A robot shows its state by a glowing line right round its body. This part spreads the lamps' light and hides the edge of the deck above it.

Datum: centre of the deck's underside; x across, y rearward, mm.

- Deck: 428 square, corners R104, 4 thick; M4 threads at (±188,±70) and (±70,±188).
- Collar above: 438 square, lower edge at z = 4. The joint should look closed.
- Lamp strip: self-adhesive, 7 high, a lamp every 33. It should read as a line, not dots.
- Strip's lead: 2.5 thick, arrives from the centre along x = 0 toward the rear, at z = −9.
- Two floor sensors hang below at (±130,−186), turned 15° outward, on M3 screws 22 apart.
- A scanner looks out from z = −18 downward; keep above that.
- Spilt disinfectant may run in and must run out.
- People and overhanging furniture knock it. The bumper below stands 30 further out, and meets door frames first.
- Yearly need: 1,000.

A ring 440 mm across with a thin, even wall suits vacuum forming, which needs only one simple tool at 1,000 a year. The sheet is 2 mm opal polycarbonate, since the band is exposed above the bumper and takes knocks.

The section is a channel 22 mm wide, open at the top. The strip sticks to the inner wall and faces out, so its light crosses about 15 mm before it meets the outer wall. That is too short for lamps 33 mm apart: midway between two, the wall gets only about 0.4 of the direct light that it gets in front of one, and the band shows dots. The strip's designer is therefore asked for one of the same power and height with 60 lamps a metre, 16.7 mm apart, which raises this to about 0.9. The channel takes either strip. The outer wall is 17.7 mm high. It covers the deck's edge and stops 0.3 mm under the collar. The channel's underside is 14 mm below the deck, above the scanner's view.

The inner wall ends in a flange that lies flat under the deck and takes its screws and the sensors'. An open 6 mm notch at the rear lets the lead be laid in with its strip. Four 4.5 mm holes drain the channel's corners. Outer and inner walls have 3° of draft, to leave the tool.

CAD program (CadQuery, mm):

```python
"""Light diffuser. Here z = 0 is the channel's underside, 14 below the deck's underside."""

import math
import cadquery as cq

form_draft = 3
band_plan, band_z, band_h, band_t, band_seam = (440, 440, 110), 266, 17.7, 2, 0.3
channel_w, band_opening_inset = 22, 40
band_notch_w = 6
collar_z = band_z + band_h + band_seam
deck_t = 4
deck_z = collar_z - deck_t
cliff_r = 78.5
cliff_splay = 15
CLEAR = {3: 3.4, 4: 4.5, 5: 5.5, 6: 6.6}
UP = (0, 0, 1)
DOWN = (0, 0, -1)
RIGHT = (1, 0, 0)


def tan(degrees):
    return math.tan(math.radians(degrees))


def four(x, y, at=(0, 0)):
    return [(at[0] + i * x, at[1] + j * y) for j in (-1, 1) for i in (-1, 1)]


def inset(plan, by):
    return plan[0] - 2 * by, plan[1] - 2 * by, plan[2] - by


sensor_holes = [(-11, 0), (11, 0)]
band_centre = band_plan[0] / 2 - band_plan[2]
cliff_places = [
    cq.Location((s * band_centre, -band_centre, deck_z - band_t))
    * cq.Location((0, 0, 0), (0, 0, 1), s * cliff_splay)
    * cq.Location((0, -cliff_r, 0))
    for s in (-1, 1)
]
cliff_screws = [(place * cq.Location((x, y, 0))).toTuple()[0][:2] for place in cliff_places for x, y in sensor_holes]
band_screws = four(188, 70) + four(70, 188)
band_corner = band_centre + (band_plan[2] - channel_w / 2) / math.sqrt(2)
band_drains = four(band_corner, band_corner)


def parallel(points, by):
    """The polyline that runs by to the left of points."""
    ways = [(cq.Vector(*b) - cq.Vector(*a)).normalized() for a, b in zip(points, points[1:])]
    normals = [cq.Vector(-w.y, w.x) for w in ways]
    out = []
    for k, p in enumerate(points):
        a, b = normals[max(k - 1, 0)], normals[min(k, len(normals) - 1)]
        q = cq.Vector(*p) + (a + b) * (by / (1 + a.dot(b)))
        out.append((q.x, q.y))
    return out


def rounded(plan):
    return cq.Sketch().rect(plan[0], plan[1]).vertices().fillet(plan[2])


def stack(plan, rows):
    """Drafted extrusion of the rounded rectangle plan, from one row (inset, z) to the other."""
    (wide, z0), (narrow, z1) = sorted(rows)
    height = abs(z1 - z0)
    return (
        cq.Workplane(cq.Plane((0, 0, z0), RIGHT, UP if z1 > z0 else DOWN))
        .placeSketch(rounded(inset(plan, wide)))
        .extrude(height, taper=math.degrees(math.atan2(narrow - wide, height)))
    )


def band_body(t=0, above=0):
    """The light band is a channel, open upward, whose inner wall ends in a flange under the deck."""
    lean, seat = tan(form_draft), deck_z - band_z - band_t
    rows = parallel([(-above * lean, band_h + above), (band_h * lean, 0), (channel_w - seat * lean, 0), (channel_w, seat), (channel_w + 10, seat)], t)
    core = stack(band_plan, rows[2:4]).faces(">Z").edges().fillet(1 + t)
    return stack(band_plan, rows[:2]).cut(core).faces("<Z").edges().fillet(4 - t)


band_notch = (band_plan[1] / 2 - band_opening_inset - band_notch_w, band_plan[1] / 2 - channel_w + band_notch_w / 2)  # from y to y

opening = cq.Workplane("XY").placeSketch(rounded(inset(band_plan, band_opening_inset))).extrude(band_h)
holes = (
    cq.Workplane("XY")
    .pushPoints(band_screws + cliff_screws + band_drains)
    .circle(CLEAR[4] / 2)
    .extrude(band_h)
)
notch = (
    cq.Workplane("XY")
    .center(0, sum(band_notch) / 2)
    .slot2D(band_notch[1] - band_notch[0] + band_notch_w, band_notch_w, 90)
    .extrude(band_h)
)

band = band_body().cut(band_body(band_t, 5)).cut(opening).cut(holes).cut(notch)

result = band
```
